Design the removable end cover of a robot joint. Under it lie a drive board and a loop of wires.

- The joint's barrel is 150 mm in diameter with a slanted rim. Measured from the tops of six posts inside, the rim is 4.2 mm higher on one side and 42.8 mm lower on the opposite side.
- The posts have M3 threads, 7 mm deep, on a 130 mm circle. They stand every 60°, the first 30° from the rim's high side. M3 × 8 button screws are used, at 0.4 N m.
- A soft gasket, 3 mm thick and 3.2 mm wide, lies along the rim's outer edge and seals when it is squeezed to 2 mm.
- Near the middle, wires rise 8 mm above the posts.
- People may touch or lean on it. IP54.
- It comes off for service without disturbing the joint.
- 3,000 a year.

At 3,000 a year a mould pays, and ABS gives a tough cover that needs no paint. The cover is a wedge that follows the slanted rim, with a 2.2 mm crown and 2.4 mm sides. Its sides lean in by about 5°, which frees it from the mould.

The screw floors rest directly on the posts. This sets the height of the inner ledge over the rim, so the gasket is squeezed by the same amount however hard the screws are turned. Each floor is 2.2 mm thick and leaves 5.8 mm of screw in the post. The heads sit in 6.8 mm recesses, where they can't catch a sleeve. Ribs tie the screw bosses to the wall.

A skirt reaches down over the barrel with 0.3 mm of play and sheds water past the joint. The bead round it stiffens the open edge. The crown's edge has a 7 mm radius for people's hands.

The model, in CadQuery:

```python
"""Large cap. z runs along the barrel's axis, and the tops of the posts are at z = 166.45. The rim's high side is toward +x.

The barrel's rim is cut 1.3 below the plane that rim_low and rim_high give. Every lift is counted from that plane.
"""

import math
import cadquery as cq

r = 75  # barrel and port
rim_low = 125  # slanted rim, opposite the port
rim_high = 172  # slanted rim, over the port
top = 178  # crown of the cap
cap_lean = 4  # the cap's tall side leans in by this
posts = (30, 90, 150, 210, 270, 330)  # cap screws
post_r = 65
plate_z = 121.5
post = 25  # standoff between board and cap
CLEARANCE = {3: 3.4}
PLATE_T = 6.35
BOARD_POST = 12
BOARD_T = 1.6
CAP_WALL, CAP_EDGE, CAP_TILT, CAP_SKIRT, CAP_BEAD, CAP_PLAY = 2.2, 7, 2, 3, 2.3, 0.3
CAP_RECESS, CAP_BOSS, CAP_FLOOR = 6.8, 10.2, 2.2
CAP_LEDGE = 0.8

plate_top = plate_z + PLATE_T
board_z = plate_top + BOARD_POST
post_top = board_z + BOARD_T + post


def around_posts(z):
    return cq.Workplane("XY", origin=(0, 0, z)).polarArray(post_r, posts[0], 360, len(posts))


def post_cones(diameter, z):
    cone = cq.Solid.makeCone(diameter / 2, diameter / 2 + 0.4, 15)
    return around_posts(z).eachpoint(lambda loc: cone.moved(loc), True)


def rim_plane(lift=0):
    rise = rim_high - rim_low
    return cq.Plane(origin=(0, 0, rim_low + rise / 2 + lift), xDir=(2 * r, 0, rise), normal=(-rise, 0, 2 * r))


def oval(far, near):
    """A slanted section that is round seen along the axis, from the point (x, z) far to the point near."""
    (x0, z0), (x1, z1) = far, near
    return cq.Wire.makeEllipse(
        math.dist(far, near) / 2,
        (x1 - x0) / 2,
        cq.Vector((x0 + x1) / 2, 0, (z0 + z1) / 2),
        cq.Vector(z0 - z1, 0, x1 - x0),
        cq.Vector(x1 - x0, 0, z1 - z0),
    )


def rim_oval(radius, lift):
    middle, rise = (rim_low + rim_high) / 2 + lift, (rim_high - rim_low) / 2 * radius / r
    return oval((-radius, middle - rise), (radius, middle + rise))


def ruled_loft(sections):
    return cq.Workplane(obj=cq.Solid.makeLoft(sections, True))


def cap_dome(inset):
    """The wedge over the slanted rim, inset from its outside."""
    fall = r * math.tan(math.radians(CAP_TILT))
    crown = oval((cap_lean + inset - r, top - fall - inset), (r - 0.5 - inset, top + fall - inset))
    dome = ruled_loft([rim_oval(r + 0.6 - inset, 1 - CAP_SKIRT - inset), crown])
    return dome.faces(">Z").edges().fillet(CAP_EDGE - inset)


def cap_outside():
    bead = ((CAP_BEAD, -CAP_SKIRT), (CAP_BEAD - 0.1, 1), (CAP_BEAD - 0.8, 2.4), (-1, 3.6))  # beyond the barrel, over the rim's plane
    return (
        cap_dome(0)
        .union(ruled_loft([rim_oval(r + out, lift) for out, lift in bead]))
        .cut(post_cones(CAP_RECESS, post_top + CAP_FLOOR))
        .cut(around_posts(post_top + CAP_FLOOR).circle(CLEARANCE[3] / 2).extrude(-CAP_FLOOR))
    )


def cap_room():
    # tie the screw bosses to the wall
    flare = 15 * math.tan(math.radians(1.5))
    rib = (
        cq.Workplane("XY", origin=(3 + 10 / 2, 0, 0))
        .rect(10, 5)
        .workplane(offset=15)
        .rect(10 + 2 * flare, 5 + 2 * flare)
        .loft(ruled=True)
        .val()
    )
    ribs = (
        cq.Workplane(rim_plane(CAP_LEDGE + 0.3))
        .rect(4 * r, 4 * r)
        .extrude(100)
        .intersect(around_posts(post_top + 0.5).eachpoint(lambda loc: rib.moved(loc), True))
    )
    return (
        cap_dome(CAP_WALL)
        .union(ruled_loft([rim_oval(r + CAP_PLAY + 0.15, -CAP_SKIRT - 3), rim_oval(r + CAP_PLAY, CAP_LEDGE)]))
        .cut(post_cones(CAP_BOSS, post_top))
        .cut(ribs)
    )


result = cap_outside().cut(cap_room())
```
